Moving arm of a breaker pole: it closes the contacts and leads 40 A to a braid.

Sizes are from its pivot axis with the contacts closed; "up" is toward the line end.

- **Pivot:** 2.7 mm round sockets, open to the back, in two handle cheeks that start 2.9 mm either side of the middle.
- **Contact:** 4.8 × 3.8 mm, brazed on 26 mm back, 3.4 mm up.
- **Spring:** 5.2 mm across, 0.8 mm wire, hooked in 20.2 mm back, 2.8 mm up. It pulls 25 N toward a point 6.3 mm forward, 4.8 mm up.
- **Trip pin:** 2 mm thick, 9 mm long, 6.1 mm back, 9.2 mm up. It swings back and down about an axis 13.7 mm back, 11.8 mm up, and must strike the arm after about 9 degrees.
- **Braid:** a 4 mm lap on the cover side, starting 8.7 mm back, 7.9 mm down, below the spring's sweep.
- **Stop:** a ramp on the base side, from 18.5 mm back, 10.8 mm down to 10.6 mm back, 7.9 mm down.
- **Room:** walls 9.7 mm apart; arc plates 7.7 mm apart near the contact.
- **Quantity:** 1,200,000 a year.

The spring lies on the middle line, so the arm has to straddle it. I fold a channel from 1.2 mm CuCr1Zr in a progressive die. This alloy conducts well and is harder than pure copper where the knuckles turn and the pin strikes. The legs stand 6.9 mm apart inside, round a 5.2 mm spring.

Each leg ends in a 2.6 mm round knuckle, which the spring pulls into its socket. Necks of 1.6 mm clear the socket's edges as the arm swings. The spring's line passes 4.3 mm from the pivot, so the contact force is 25 × 4.3 / 26 = 4 N.

The toe is 4.9 mm wide, the flat left between the two bends, and passes freely between the arc plates.

The legs differ. The base-side one has a spur that the pin meets after 9 degrees, and a rounded heel for the ramp. The other has an ear for the braid and carries the current: 40 A / (3.8 × 1.2 mm) = 8.8 A/mm², accepted over a short path.

The model, in build123d:

```python
"""Contact arm, in the pole's side view: X toward the front, Y up toward the line end, Z from the middle toward the cover.

The pivot axis from which the brief measures is KNUCKLE, at X 41.7, Y 53.2; PIVOT is the axis of the handle.
"""

from build123d import *

PITCH = 12.7
WALL = 1.5
SIDE = PITCH / 2
ROOM = SIDE - WALL
INNER = ROOM - 0.2  # half width of what moves between the walls
PIVOT = Vector(54.5, 54.1)
ON = 18
SOCKET, KNUCKLE_R = Vector(-12.4, 3.1), 1.3  # where the contact arm turns in the handle
CONTACT_AT, CONTACT = Vector(15.8, 58), (4.8, 3.8, 1.4)
ARM_T = 1.2
ARM_R = 1.0
ARM_EYE = Vector(21.5, 56)
KICKER = Vector(35.6, 62.4)
PIN_D = 2
BRAID_LAP = 4
EAR_AT, EAR_SLOPE, EAR_HALF = Vector(33, 45.3), -12, 2.3


def turned(point, angle):
    return Vector(point).rotate(Axis.Z, angle)


KNUCKLE = PIVOT + turned(SOCKET, ON)


def profile(points, radius=0):
    """A polygon with round corners: (x, y) or a point takes the common radius, (x, y, r) or (point, r) its own."""
    corners = [(p, radius) if isinstance(p, Vector) else p if isinstance(p[0], Vector)
               else (Vector(p[:2]), p[2] if len(p) > 2 else radius) for p in points]
    with BuildSketch() as sketch:
        with BuildLine():
            FilletPolyline(*[p for p, _ in corners], radius=[r for _, r in corners], close=True)
        make_face()
    return sketch.sketch


def box(x0, y0, x1, y1, radius=0):
    return profile([(x0, y0), (x1, y0), (x1, y1), (x0, y1)], radius)


def disc(centre, diameter):
    with BuildSketch() as sketch, Locations(Vector(centre)):
        Circle(diameter / 2)
    return sketch.sketch


def strip(points, thickness, radius):
    """The section of a bent strip about its middle line."""
    with BuildSketch() as sketch:
        with BuildLine():
            FilletPolyline(*points, radius=radius + thickness / 2)
        trace(line_width=thickness)
    return sketch.sketch


def prism(shape, z0, z1, taper=0, mode=Mode.ADD):
    """Extrudes a sketch from z0 to z1, narrowing toward z1."""
    root = Plane((0, 0, z0), z_dir=(0, 0, z1 - z0))
    with BuildPart() as feature:
        extrude(Pos(0, 0, z0) * shape, abs(z1 - z0), dir=root.z_dir)
        if taper:
            draft(feature.faces().filter_by(Axis.Z, reverse=True), root, taper)
    add(feature.part, mode=mode)


def u_section(half, height, thickness, radius):
    """Open toward +y, its outside on y = 0."""
    x, y = half - thickness / 2, thickness / 2
    return strip([(-x, height), (-x, y), (x, y), (x, height)], thickness, radius)


# A channel whose two legs straddle the spring and turn in the handle on round knuckles. One leg has the spur that the kicker pin
# strikes on a trip, and the heel that lands on the ramp; the other has an ear that takes the braid below the spring's sweep
top, flat = CONTACT_AT.Y - CONTACT[2], INNER - ARM_T - ARM_R
bend, back, front, sole = top - ARM_T - ARM_R, 19.2, 23.5, 50.4
face, shelf = KICKER.X - PIN_D / 2 - 0.3, KICKER.Y - 4.2
neck = [KNUCKLE + turned(p, -12) for p in ((-2.6, -0.8), (0, -0.8), (0, 0.8), (-2.6, 0.8))]
spur = [(face + 2.2, 55.4, 1), (face + 2.2, shelf, 0.6), (face, shelf, 0.9), (face, 61.3, 0.8), (face - 2, 61.3, 1), (29, bend - 0.2, 3)]
pad = [EAR_AT + turned((x, -EAR_HALF), EAR_SLOPE) for x in (0, BRAID_LAP + 0.3)]
heel = [(back, sole, 1.5), (35, sole, 3)]
ear = [(back, sole, 3.8), (EAR_AT.X + 0.6, sole, 1.5), (pad[0], 0.6), (pad[1], 2)]
with BuildPart() as arm:
    extrude(Plane((back, top, 0), x_dir=(0, 0, -1), z_dir=(-1, 0, 0)) * u_section(INNER, top - bend + 0.1, ARM_T, ARM_R), -(front - back))
    extrude(Plane.XZ.offset(-top) * box(CONTACT_AT.X - 2.8, -flat, back, flat), ARM_T)
    for side, foot, crest in ((-1, heel, spur), (1, ear, [])):
        leg = profile([(back, bend), *foot, (neck[0], 1), *neck[1:3], (neck[3], 1), *crest,
                       (front, bend - 0.2, 0.15), (front, bend)])
        prism(leg + disc(KNUCKLE, 2 * KNUCKLE_R), side * INNER, side * (INNER - ARM_T))
    extrude(Plane.XZ.offset(-top) * disc((ARM_EYE.X - 0.6, 0), 1.2), ARM_T, mode=Mode.SUBTRACT)

result = arm.part
```
